A hoist trolley runs on a girder's bottom flange. We need the upright plate that carries the two wheels on its drum side; the rest of that frame is welded to it.

Datum: the trolley's middle and the flange's running face; y along the girder, h up. End plates meet it at y −535 and +530. A folded channel is welded to its back from h −23 to +160. Wheel axles, Ø40 with a 24 long seat, sit at y ±330, h 70; each wheel presses with 24 kN, 55 mm in front of the plate. M48 support shafts pass at y ±480, h −125. A bearing, Ø52 × 15, enters from the girder's side at y −330, h −53. Guide rollers, Ø52, turn partly within the plate at y ±470, on welded seats 65 long, and go in from above. An 11 mm rope crosses at h −55, wandering from y 55 to 354. 300 a year.

The wheels stand in front of the plate and try to bend it, 24,000 × 55 = 1.3 kN m each at its face. I take 30 mm S355. That thickness also holds the axles' 24 mm seats, and leaves a 15 mm shoulder behind the cross bearing.

The blank is 1,065 × 355 mm. Its top edge stands 15 mm above the channel, for the weld, and its foot leaves 31 mm below the support shafts' holes. Two windows, 65 × 132, take the guide rollers and their seats, with room above to lift a roller in. The rope's slot, 350 × 44, leaves about 15 mm above and below the rope and 19 mm or more at the ends of its path.

Plasma cuts the outline. The axle, shaft and bearing holes are bored only when the frame is welded, since heat would pull them out of line.

The model, in CadQuery:

```python
"""Drum side plate.

x is the brief's y. y is the height, from 370 below the running face, so h = y - 370. z = 0, the lower face, looks at the girder.
"""

import cadquery as cq

BEAM_TOP_H = 330
JOINT_T = 40
FLANGE_H = BEAM_TOP_H + JOINT_T  # the trolley's running face
HOIST_L = 1100
NEAR_PLATE_T, FAR_PLATE_T = 15, 20
NEAR_Y, FAR_Y = NEAR_PLATE_T - HOIST_L / 2, HOIST_L / 2 - FAR_PLATE_T  # inner faces of the end plates
SIDE_T = 30
SIDE_FOOT_H = 190
SIDE_TOP_H = 545
RUNNER_D = 140
RUNNER_Y = 330
RUNNER_H = FLANGE_H + RUNNER_D / 2
TRAVEL_GEARS = (3, 18, 64)  # module, pinion, wheel
CROSS_SHAFT_H = RUNNER_H - TRAVEL_GEARS[0] * sum(TRAVEL_GEARS[1:]) / 2
SUPPORT_THREAD = 48
SUPPORT_Y = 480
SUPPORT_H = 245
SUPPORT_HOLE_D = SUPPORT_THREAD + 0.5
STUB_D = 40
ROLLER_Y = 470
ROLLER_SEAT, ROLLER_SEAT_H = (48, 65, 30), 347
BEARINGS = {6205: (25, 52, 15), 6206: (30, 62, 16), 6208: (40, 80, 18), 6212: (60, 110, 22), 6217: (85, 150, 28),
            6308: (40, 90, 23), 51207: (35, 62, 18)}
SEAT = 0.011
SIDES = (1, -1)


def rounded(width, height, radius, centre=(0, 0)):
    """A block as thick as the plate, with rounded corners."""
    return (
        cq.Workplane("XY")
        .center(*centre)
        .rect(width, height)
        .extrude(SIDE_T)
        .edges("|Z")
        .fillet(radius)
    )


_, outer, width = BEARINGS[6205]

part = (
    cq.Workplane("XY")
    .polyline([(NEAR_Y, SIDE_FOOT_H), (FAR_Y, SIDE_FOOT_H), (FAR_Y, SIDE_TOP_H), (NEAR_Y, SIDE_TOP_H)])
    .close()
    .extrude(SIDE_T)
    .pushPoints([(s * RUNNER_Y, RUNNER_H) for s in SIDES])
    .circle(STUB_D / 2)
    .cutBlind(SIDE_T)
    .pushPoints([(s * SUPPORT_Y, SUPPORT_H) for s in SIDES])
    .circle(SUPPORT_HOLE_D / 2)
    .cutBlind(SIDE_T)
)
for s in SIDES:
    part = part.cut(rounded(ROLLER_SEAT[1], 132, 10, centre=(s * ROLLER_Y, ROLLER_SEAT_H + 13)))

# cross shaft bearing seat, open to the lower face
part = (
    part.pushPoints([(-RUNNER_Y, CROSS_SHAFT_H)])
    .circle((outer - 6) / 2)
    .cutBlind(SIDE_T)
    .pushPoints([(-RUNNER_Y, CROSS_SHAFT_H)])
    .circle((outer - SEAT) / 2)
    .cutBlind(width)
)

part = part.cut(rounded(350, 44, 20, centre=(205, 315)))  # the rope passes

result = part
```
